A spur pinion hangs on the downward shaft of a robot's servo motor. This part keeps it and its key from sliding off.

- Shaft: 35 mm, with an M12 thread in its end.
- Pinion: its end face stands 0.5 mm beyond the shaft's end. The bore's chamfer is 36 mm across, the keyway reaches 20.8 mm from the axis, and the tooth roots lie on 58.7 mm.
- A reducer's face lies 22 mm below the shaft's end. Nothing may touch it, the screw's 12 mm head included.
- Load: the teeth are straight, so only the pinion's weight of about 1 kg, with shocks.
- It runs in grease at up to 2000 rpm.

One per robot, 300 robots a year.

What has to be held is light, so a plain washer-like disc will do, turned from C45 bar and blackened.

Its diameter follows from the pinion's end. At 46 mm it covers the keyway, which reaches 20.8 mm from the axis, and so traps the key as well. It bears on a ring 4.5 mm wide outside the bore's chamfer and stays well inside the tooth roots.

It is 5 mm thick. With the 0.5 mm gap and the 12 mm screw head it takes up 17.5 of the 22 mm. The hole is 13.5 mm for the M12, and the outer edges are chamfered 0.5 mm.

Because the pinion stands proud of the shaft, the disc presses on the pinion. It is not made for an M12's full tension, which would dish it. The screw is tightened moderately and secured with threadlocker.

The part in build123d (millimetres):

```python
"""Large end disc."""

from build123d import *

CLEARANCE = {3: 3.4, 4: 4.5, 5: 5.5, 6: 6.6, 8: 9, 10: 11, 12: 13.5, 16: 17.5}
CUT = Mode.SUBTRACT


def outline(points, plane=Plane.XY):
    """A sketch through (u, v) or (u, v, corner radius)."""
    with BuildSketch(plane) as sketch:
        Polygon(*[p[:2] for p in points], align=None)
        for u, v, *r in points:
            if r and r[0]:
                fillet(sketch.vertices().sort_by_distance((u, v, 0))[0], r[0])
    return sketch.sketch


def turned(profile, plane=Plane.XY, mode=Mode.ADD):
    """Revolves (radius, height[, corner radius]) about the plane's z."""
    return revolve(outline(profile, Plane(plane.origin, plane.x_dir, -plane.y_dir)), Axis(plane.origin, plane.z_dir), mode=mode)


def tube(bore, d, z0, z1, edge=0):
    """The profile of a ring with chamfered outer edges."""
    r = d / 2
    outer = [(r - edge, z0), (r, z0 + edge), (r, z1 - edge), (r - edge, z1)] if edge else [(r, z0), (r, z1)]
    return [(bore / 2, z0), *outer, (bore / 2, z1)]


DISC = 5
LARGE_DISC_D = 46
d = LARGE_DISC_D
screw = 12
countersink = 0

r = CLEARANCE[screw] / 2
with BuildPart() as disc:
    turned(tube(2 * r, d, 0, DISC, 0.5))
    if countersink:
        turned([(0, DISC), (countersink / 2, DISC), (0, DISC - countersink / 2)], mode=CUT)

result = disc.part
```
